Design the plate that closes the upper end of a cryopump's vacuum vessel and carries its neck and ports. Measure from the pump axis and the shell's upper end, with angles anticlockwise from above.

- Shell: 200 mm outside, 2 mm wall.
- Neck tube: 100 mm outside, 2 mm wall, on the axis, lower end level with the shell's.
- Roughing port: 27 mm spigot below a 28 mm shoulder, radius 82 mm, −90°.
- At radius 77 mm: sensor port (21 mm below 22) at −22.5°, gauge port (19 below 20) at 22.5°, purge tube (8 mm) at 72°, relief pipe (16 mm) at 180°.

All are 304 with walls of 1.5 to 3 mm, and join the plate permanently. Shell and neck come unmachined. Inside is 1 × 10⁻⁸ mbar, so the atmosphere presses down with 3.0 kN (0.1 MPa × 302 cm²). It is baked at up to 70 °C. We build 400 a year.

Seven leak-tight joints between a thick plate and thin walls decide this part. It is 304, like its neighbours, so that it can be welded to them, and is turned from a ring because the middle is open.

The plate is 12 mm thick and would draw the heat out of a weld. Grooves 3 mm wide and 2 mm deep in the vacuum face therefore leave thin lips: 1.5 mm round the ports and 1.6 mm along the shell. Welding on this face also keeps the gaps round the spigots out of the vacuum.

The roughing hole comes within 2 mm of that face's edge, which leaves no room for a groove between them. The rim groove turns inward and passes round that port instead.

A 195.2 mm spigot enters the shell by 3 mm, and the neck stands in a 100.8 mm socket. Both have 0.8 mm of play for unmachined tube and sheet. The drilled port holes need only 0.2 mm.

CAD program (build123d, mm):

```python
"""End plate, drawn upright; z is 0 at its vacuum face, 3 mm below the shell's upper end."""

from math import cos, radians, sin
from build123d import *

WELD_GAP = 0.2
TUBE_GAP = 0.8  # sockets take unmachined tube and rolled sheet
SHELL_D, WALL, SHELL_Z, SHELL_L = 200, 2, 8, 303
PLATE_T, PLATE_SPIGOT, PLATE_R = 12, 3, 4
WELD_LIP, WELD_GROOVE = 1.5, 3  # thick pieces meet thin walls with a lip
PLATE_Z = SHELL_Z + SHELL_L - PLATE_SPIGOT
NECK_D = 100
NECK_Z = PLATE_Z + 3
PORT_R, ROUGH_R = 77, 82  # an open KF25 clamp needs 32 from its axis to the neck
ROUGH_A, SENSOR_A, GAUGE_A, PURGE_A, RELIEF_A = -90, -22.5, 22.5, 72, 180
KF25, KF16 = (40, 26.2, 28, 24), (30, 17.2, 20, 16)  # ISO 2861: rim, recess, tube, bore
STUB_STEP = 1  # each port stands on a shoulder
SENSOR_TUBE = 22
PURGE_D = 8
ELBOW_D = 16
UP = Vector(0, 0, 1)


def polar(r, angle, z=0):
    return Vector(r * cos(radians(angle)), r * sin(radians(angle)), z)


ROUGH_AT = polar(ROUGH_R, ROUGH_A)
PORT_HOLES = [(ROUGH_AT, KF25[2] - STUB_STEP + WELD_GAP), *[(polar(PORT_R, a), d + WELD_GAP) for a, d in (
    (SENSOR_A, SENSOR_TUBE - STUB_STEP), (GAUGE_A, KF16[2] - STUB_STEP), (RELIEF_A, ELBOW_D), (PURGE_A, PURGE_D))]]
WELD_GROOVES = [(p, d + 2 * WELD_LIP) for p, d in PORT_HOLES[1:]]  # inner diameters
RIM_TRACK = Circle(SHELL_D / 2 - 2 * WALL - WELD_GROOVE / 2) - Pos(ROUGH_AT) * Circle(PORT_HOLES[0][1] / 2 + WELD_LIP + WELD_GROOVE / 2)


def disc(d, z0, z1, mode=Mode.ADD):
    with Locations((0, 0, (z0 + z1) / 2)):
        Cylinder(d / 2, abs(z1 - z0), mode=mode)


def bore(d, z0, z1):
    disc(d, z0, z1, Mode.SUBTRACT)


def through(places, d):
    with Locations(*places):
        Hole(d / 2)


def groove(inner, outer, z0, z1):
    add(make_ring(inner, outer, z1 - z0).moved(Pos(0, 0, z0)), mode=Mode.SUBTRACT)


def rims(p, *places):
    """The round edges about z at these (diameter, height)."""
    return [e for e in p.edges().filter_by(GeomType.CIRCLE) for d, z in places
            if abs(2 * e.radius - d) < 0.001 and (e.arc_center - UP * z).length < 0.001]


def make_ring(inner, outer, height):
    with BuildPart() as p:
        disc(outer, 0, height)
        bore(inner, 0, height)
    return p.part


with BuildPart() as p:
    disc(SHELL_D - 2 * WALL - TUBE_GAP, 0, PLATE_SPIGOT)
    disc(SHELL_D, PLATE_SPIGOT, PLATE_T)
    fillet(rims(p, (SHELL_D, PLATE_T)), PLATE_R)
    bore(NECK_D - 2 * WALL, 0, PLATE_T)
    bore(NECK_D + TUBE_GAP, NECK_Z - PLATE_Z, PLATE_T)
    for place, d in PORT_HOLES:
        through([place], d)
    for place, d in WELD_GROOVES:
        with Locations(place):
            groove(d, d + 2 * WELD_GROOVE, 0, WALL)
    with BuildSketch():
        offset(RIM_TRACK, WELD_GROOVE / 2, mode=Mode.ADD)
        offset(RIM_TRACK, -WELD_GROOVE / 2, mode=Mode.SUBTRACT)
    extrude(amount=WALL, mode=Mode.SUBTRACT)

result = p.part
```
